Under a clear dome on a boat, a camera ball pans and tilts. This part carries the ball and turns with the pan servo.

Datum: where the upright pan axis crosses the level tilt axis.
- Pan servo: horn face 81 mm below, two M2 holes 7 mm to each side of the axis.
- A slip ring with a 30 mm bore surrounds the pan axis from 76 to 52 mm below; its rotor must turn with the part.
- The ball is 84 mm across, with flat sides 55.6 mm apart. The tilt servo's horn ends 28 mm to port, with the same two M2 holes. On the other side a 7 mm pivot bush, 5.4 mm long, sticks out.
- Room: 50 mm radius inside the dome, 49 mm below it down to 56 mm.
- Ball under 0.2 kg, slams of 5 g: 10 N.
- Pan 350 degrees, tilt 90 degrees.
- 120 a year.

At 10 N strength hardly matters; fitting a fork and a hollow stem into the dome does. Sintered PA12 makes both in one piece without tools.

Two ears, 5 mm thick, stand 56 mm apart and leave 0.2 mm beside each flat of the ball. They are rounded to 30 mm about the tilt axis, so their outer edges reach 45 mm from the centre and clear the dome by 5.

One ear is screwed to the tilt servo's horn. The other has a 7.3 mm hole for the pivot bush, with enough play for sintered nylon.

Below, a 29.8 mm stem passes through the slip ring and carries its rotor, which is glued to it: with 0.2 mm of play in the bore, the plain stem alone would not turn it. It ends in a 5 mm floor on the pan horn. The stem's 22 mm bore lets a hex driver reach the two M2 screws from above, which is the only way in once the servo is mounted.

CAD program (build123d, mm):

```python
"""Camera yoke."""

from build123d import *

UP = (Align.CENTER, Align.CENTER, Align.MIN)
TO_PORT = Rot(-90, 0, 0)
TO_STARBOARD = Rot(90, 0, 0)
CUT = Mode.SUBTRACT
CLEAR = {2: 2.4, 3: 3.4, 4: 4.5, 5: 5.5, 6: 6.6, 8: 9}  # clearance holes
YOKE_FOOT = -50
SLIP_BORE = 30
PIT_FLOOR = -94
YOKE_HALF = 28
EAR = 5
EAR_GAP = 0.2
MICRO_SERVO = (23, 12, 24, 6, 8, 2, [(-8.5, 0), (19.5, 0)])
MICRO_HORN, MICRO_HOLES = 5, [(0, -7), (0, 7)]
PRINT_FIT = 0.3
PIVOT_D = 7
PIVOT_L = EAR + 2 * EAR_GAP
HERE = Location()


def barrel(d, z0, z1, *places, mode=Mode.ADD):
    """A cylinder along the z of each place."""
    with Locations(*[place * Pos(0, 0, z0) for place in places or [HERE]]):
        Cylinder(d / 2, z1 - z0, align=UP, mode=mode)


def drilled(d, depth, *places):
    barrel(d, -depth, 1, *places, mode=CUT)


def block(x0, x1, y0, y1, z0, z1, place=HERE, mode=Mode.ADD):
    with Locations(place * Pos((x0 + x1) / 2, (y0 + y1) / 2, (z0 + z1) / 2)):
        Box(abs(x1 - x0), abs(y1 - y0), abs(z1 - z0), mode=mode)


def spots(points, z=0.0, place=HERE):
    return [place * Pos(x, y, z) for x, y in points]


PAN_SERVO = Pos(0, 0, PIT_FLOOR + MICRO_SERVO[4])
TILT_SERVO = Pos(0, YOKE_HALF - MICRO_HORN, 0) * TO_PORT * Rot(0, 0, 180)
TILT_PIVOT = Pos(0, EAR_GAP - YOKE_HALF, 0) * TO_STARBOARD

horn = PAN_SERVO.position.Z + MICRO_HORN
with BuildPart() as yoke:
    with BuildSketch(Plane.XZ):
        Circle(30)
        Polygon((-12, YOKE_FOOT), (12, YOKE_FOOT), (28, -10), (-28, -10), align=None)
    extrude(amount=YOKE_HALF + EAR, both=True)
    block(-40, 40, -YOKE_HALF, YOKE_HALF, YOKE_FOOT + EAR, 40, mode=CUT)
    barrel(SLIP_BORE - 0.2, horn, YOKE_FOOT + EAR)  # a hollow stem, through the slip ring
    barrel(SLIP_BORE - 8, horn + EAR, 0, mode=CUT)
    drilled(CLEAR[2], EAR, *spots(MICRO_HOLES, MICRO_HORN + EAR, PAN_SERVO), *spots(MICRO_HOLES, MICRO_HORN + EAR, TILT_SERVO))
    drilled(PIVOT_D + PRINT_FIT, PIVOT_L, TILT_PIVOT * Pos(0, 0, PIVOT_L))

result = yoke.part
```
